A cable reel turns with its spindle until a friction clutch slips, and this part links the reel to that clutch. Measured on the reel's axis from the underside of the reel's upper disc, the disc has a 34.3 mm hole and takes three 3 mm countersunk screws from below on a 26 mm radius, and a lower disc with a 64.2 mm hole surrounds the part; a fixed bearing housing, 28 mm across, stands inside it up to 18 mm, and the housing's screw heads reach to 5.1 mm below the datum within a radius of 26 mm. The 8 mm spindle passes through, and two friction washers, 8.2 x 22 mm, grip the part with 110 N, the lower one with its top face 23.5 mm up, and slip at 0.34 N m; 150 a year, in damp air.

The clutch sits above the bearings and the reel beside them, so the part has to reach over the fixed housing. That makes it a bell, turned from aluminium 6061 so that the friction faces run true to the bore.

Its inside is 30 mm, which clears the housing by 1 mm all round. The neck is 34 mm outside, leaving a 2 mm wall and an easy fit in the disc's 34.3 mm hole, which centres the reel.

The web at the top is 2.5 mm thick. The two washers press on it from opposite sides, so it is squeezed and not bent: 110 N on 327 mm² is 0.34 MPa. Its 8.03 mm bore turns on the spindle when the clutch slips.

The foot flange is 63.9 mm across and 4 mm thick. It fills the lower disc's hole and stays 1.1 mm above the housing's screw heads. The three holes are countersunk so that nothing hangs below it.

The part in CadQuery (millimetres):

```python
"""Reel hub, foot down. z = 0 is the underside of the foot flange; the underside of the reel's upper disc lies at z = 4.
BEARING_Z, HUB_Z and DRAG_Z are heights in the whole product, and only their differences shape the part."""

import math
import cadquery as cq


def sin(degrees):
    return math.sin(math.radians(degrees))


def cos(degrees):
    return math.cos(math.radians(degrees))


def ring_of(radius, *angles):
    """Points on a circle about the origin."""
    return [(radius * cos(a), radius * sin(a)) for a in angles]


CLEAR_M3 = 3.4
COUNTERSINK_TRAY = 6.2
BEARING_Z = 269
BEARING_W = 7
SPACER_H = 2.5
HUB_Z = 261.5
HUB_SCREWS = ring_of(26, 90, 210, 330)
DRAG_Z = BEARING_Z + 2 * BEARING_W + SPACER_H
DRAG_PLATE_T = 2.5
DRAG_WASHER_T = 1
HUB_WEB = 2.5
HUB_WEB_AT = DRAG_Z + DRAG_PLATE_T + DRAG_WASHER_T - HUB_Z
HUB = ([(63, 0), (63.9, 0.5), (63.9, 4), (34, 4), (34, HUB_WEB_AT + HUB_WEB - 1), (32, HUB_WEB_AT + HUB_WEB)],
       [(31, 0), (30, 0.5), (30, HUB_WEB_AT), (8.03, HUB_WEB_AT), (8.03, HUB_WEB_AT + HUB_WEB)])


def section(*profiles):
    """Half section through the z axis from (diameter, z) points."""
    return cq.Workplane("XZ").polyline([(d / 2, z) for profile in profiles for d, z in profile]).close()


hub = section(HUB[0], HUB[1][::-1]).revolve(360, (0, 0, 0), (0, 1, 0))

# The YX plane faces down, so its local coordinates are (y, x)
hub = (
    hub.copyWorkplane(cq.Workplane("YX"))
    .pushPoints([(y, x) for x, y in HUB_SCREWS])
    .cskHole(CLEAR_M3, COUNTERSINK_TRAY, 90, depth=4)
)

result = hub
```
